In a toy car's gearbox, a crown gear turns beside the case wall on a fixed steel pin. The motor's pinion pushes it toward that wall, and something has to stop it at the right depth of mesh.
- Pin: 3 mm in diameter.
- Case: a flat boss, 6.4 mm across, its face 10 mm to the right of the car's middle.
- Gear: its flat acetal back must run 5 mm to the right of the middle.
- Thrust: about 0.25 N. Gear speed: about 1,400 rpm.
- A parallel shaft 13.5 mm away carries parts of 7.1 mm diameter.
- No lubrication by the user; a child threads the part on by hand, either way round.
- 100,000 a year.

The gap between case and gear is 5 mm, so the ring is 5 mm long, and that length sets the gear's mesh. With only 0.25 N of thrust, wear is slight, and acetal runs dry against the gear's back.

It is moulded as a plain tube, 6.5 mm outside, about the width of the boss it rests on. The 3.2 mm bore slips freely over the pin. The mould parts at mid-length, so outside and bore are drafted equally toward both ends and there is no wrong way round. A small chamfer at each mouth helps a child find the pin.

CAD program (CadQuery, mm):

```python
"""Spacer ring. Z = 0 is its mid-length, 7.5 mm to the right of the car's middle."""

from math import radians, tan
import cadquery as cq

DRAFT, BORE_DRAFT = 0.75, 0.5
LEAD_IN = 0.3
PIN_D = 3
RING_D = 6.5
RING_L = 5


def rod(d, z0, z1, taper=0):
    """A round from z0 to z1 that narrows by taper on its way."""
    return (
        cq.Workplane("XZ")
        .polyline([(0, z0), (d / 2, z0), (d / 2 - abs(z1 - z0) * tan(radians(taper)), z1), (0, z1)])
        .close()
        .revolve(360, (0, 0), (0, 1))
    )


def cored_hole(d, mouth, end):
    """A drafted hole that has narrowed to d at its end."""
    return rod(d, end, mouth, -BORE_DRAFT)


def lead_in(d, z, way):
    """The chamfer at the mouth z of a bore that runs the given way."""
    return cq.Workplane(
        obj=cq.Solid.makeCone(
            d / 2 + LEAD_IN, d / 2 - LEAD_IN, 2 * LEAD_IN, cq.Vector(0, 0, z), cq.Vector(0, 0, way)
        )
    )


d = RING_D
bore = PIN_D + 0.2
length = RING_L

result = rod(d, 0, -length / 2, DRAFT).union(rod(d, 0, length / 2, DRAFT))
for k in (-1, 1):
    result = result.cut(cored_hole(bore, k * length / 2, 0)).cut(lead_in(bore - 0.1, k * length / 2, -k))
```
